Closes the cell bay in the back of a toy robot for children from three. Parents open it with a screwdriver; no loose screw may be left over.
Datum in mm: X from the middle, Y up from the floor, Z forward from the body's seam, so the back is negative.
- Bay: X ±29.7, Y 66.2 to 122.3, with its rim at Z −33.5. At the rim its outer wall spans X ±31.35 and starts at Y 64.55.
- Above the bay the body's wall begins at Y 122.6, with two windows at X ±14.7, forward of the rim. Next to the rim they are 3.45 wide and reach up to Y 124.33; draft widens them further in.
- Screw boss at (0, 60.2), 4.6 across, its end at Z −31.5; the 2.3 screw has a relieved neck, a 4.4 head and a 0.3 thick retaining washer.
- Four AA cells lie along Y at X ±7.35 and ±22.05, with their axes at Z −25.95.
- Holds against a 90 N pull. Yearly need: 100,000.

One screw is the least that keeps a child out, so the top edge hooks in. Two tabs, 3.2 wide and 2.2 mm thick, reach 1.9 mm past the bay's end into the body's windows. If 90 N pulls at that edge, each tab shears at 45 / (3.2 × 2.2) = 6.4 MPa. Bending at its foot counts for more: the foot joins the plate over 3.2 × 3.15 mm, and the body's wall bears on the tab about 2.5 mm from the foot's middle. That makes 45 / (3.2 × 3.15) + 6 × 45 × 2.5 / (3.2 × 3.15²) = 26 MPa. ABS yields at some 40 MPa, so the tabs hold.

The plate is 1.6 mm ABS, injection moulded, with a tongue at the bottom that carries the screw. A collar behind the tongue ends 0.3 mm short of the boss. The retaining washer lies in that gap, so the undone screw stays with the door.

Three ribs, 4 mm high, enter the spaces between the cells, and low guides at both sides centre the door in the bay. The outer edges are rounded by 0.6 mm for small hands.

The model, in FreeCAD:

```python
"""Battery door."""

import math
import FreeCAD as App
import Part
from FreeCAD import Vector

WALL = 1.6
TORSO_WALL = 2
RIB = 1.2
DRAFT = 1
BOSS_DRAFT = 0.6
GAP = 0.15
FAR = 50  # past every wall
CLEAR_D = 2.5
WELL_D = 4.9
TUBE_D = 7.2
CELL_L = 50.3
CELL_PITCH = 14.7
CONTACT_T = 0.4
DIMPLE_H = 0.8
SPRING_L = 4.2
BAY_HALF = 29.7
BAY_BOTTOM = 66.2
BAY_RIM = -33.5
BAY_RIB_H = 4
BAY_TOP = BAY_BOTTOM + CELL_L + SPRING_L + 2 * CONTACT_T + DIMPLE_H
BAY_BOX = (BAY_HALF + TORSO_WALL, BAY_BOTTOM - TORSO_WALL, BAY_TOP + 3.6)
DOOR_SCREW = (0, 60.2)
DOOR_SEAT = BAY_RIM + 0.4
DOOR_BOSS = BAY_RIM + 2
DOOR_TAB_W, DOOR_TAB_T, DOOR_TAB_L, DOOR_TONGUE_HALF, DOOR_RIB = 3.2, 2.2, 1.9, 11, 1
RETAINER_T = 0.3


def tan(angle):
    return math.tan(math.radians(angle))


def both_sides(corners):
    """An outline that is symmetric about Y, from its half on +X."""
    return [*corners, *((-x, *rest) for x, *rest in reversed(corners) if x)]


def oblong(x0, x1, y0, y1, radius=0):
    return [(x0, y0, radius), (x1, y0, radius), (x1, y1, radius), (x0, y1, radius)]


def outline(corners, z=0, grow=0):
    """A wire at height z through convex, counterclockwise corners (x, y) or (x, y, radius), set out by grow."""
    spots = [Vector(c[0], c[1], z) for c in corners]
    bends = []
    for k, here in enumerate(spots):
        before = (here - spots[k - 1]).normalize()
        after = (spots[(k + 1) % len(spots)] - here).normalize()
        turn = before.getAngle(after)
        out = (before + after).cross(Vector(0, 0, 1)).normalize()
        here = here + out * (grow / math.cos(turn / 2))
        if len(corners[k]) > 2 and corners[k][2]:
            radius = corners[k][2] + grow
            leg = radius * math.tan(turn / 2)
            middle = here - out * (radius * (1 / math.cos(turn / 2) - 1))
            bends.append((here - before * leg, middle, here + after * leg))
        else:
            bends.append((here,))
    edges = []
    for last, bend in zip(bends[-1:] + bends, bends):
        edges.append(Part.makeLine(last[-1], bend[0]))
        if len(bend) > 1:
            edges.append(Part.Arc(*bend).toShape())
    return Part.Wire(edges)


def prism(corners, z0, z1, grow=0, draft=DRAFT):
    """An outline that has its size at z0 and narrows toward z1 by the draft; a negative draft widens it."""
    ends = [outline(corners, z0, grow), outline(corners, z1, grow - abs(z1 - z0) * tan(draft))]
    return Part.makeLoft(ends, True, True)


def post(d, at, tip, root, draft=BOSS_DRAFT):
    """A round boss, peg or core pin: d across at its tip, and thicker toward its root."""
    length = abs(root - tip)
    return Part.makeCone(d / 2, d / 2 + length * tan(draft), length, Vector(*at, tip), Vector(0, 0, root - tip))


half, low, _ = BAY_BOX
door = prism(oblong(0.4 - half, half - 0.4, low + 0.4, BAY_TOP + GAP, 2.5), BAY_RIM, BAY_RIM - WALL)
tongue = both_sides([(TUBE_D / 2, DOOR_SCREW[1] - TUBE_D / 2 - 0.6, TUBE_D / 2), (DOOR_TONGUE_HALF, low + 3)])
door = door.fuse(prism(tongue, BAY_RIM, BAY_RIM - WALL)).removeSplitter()
door = door.makeFillet(0.6, [e for e in door.Edges if e.CenterOfMass.z < BAY_RIM - WALL + 0.01])

boss = post(TUBE_D - 0.2, DOOR_SCREW, DOOR_BOSS - RETAINER_T, BAY_RIM)
ribs = [prism(oblong(k * CELL_PITCH - DOOR_RIB / 2, k * CELL_PITCH + DOOR_RIB / 2, BAY_BOTTOM + 5, BAY_TOP - 2),
              BAY_RIM + BAY_RIB_H, BAY_RIM, draft=-BOSS_DRAFT)
        for k in (-1, 0, 1)]  # between the cells
door = door.fuse([boss, *ribs]).removeSplitter()

well = post(WELL_D, DOOR_SCREW, DOOR_SEAT, -FAR)
clear = Part.makeCylinder(CLEAR_D / 2, FAR, Vector(*DOOR_SCREW, -FAR))
door = door.cut(well).cut(clear)

tab = prism(oblong(CELL_PITCH - DOOR_TAB_W / 2, CELL_PITCH + DOOR_TAB_W / 2, BAY_TOP - 3, BAY_TOP + DOOR_TAB_L),
            BAY_RIM, BAY_RIM + DOOR_TAB_T)
guide = prism(oblong(BAY_HALF - RIB, BAY_HALF - 0.05, BAY_BOTTOM + 5, BAY_TOP - 3), BAY_RIM, BAY_RIM + 1.5)  # guides in the bay
for piece in (tab, guide):
    door = door.fuse([piece, piece.mirror(Vector(0, 0, 0), Vector(1, 0, 0))])

result = door.removeSplitter()
Part.show(result)
```
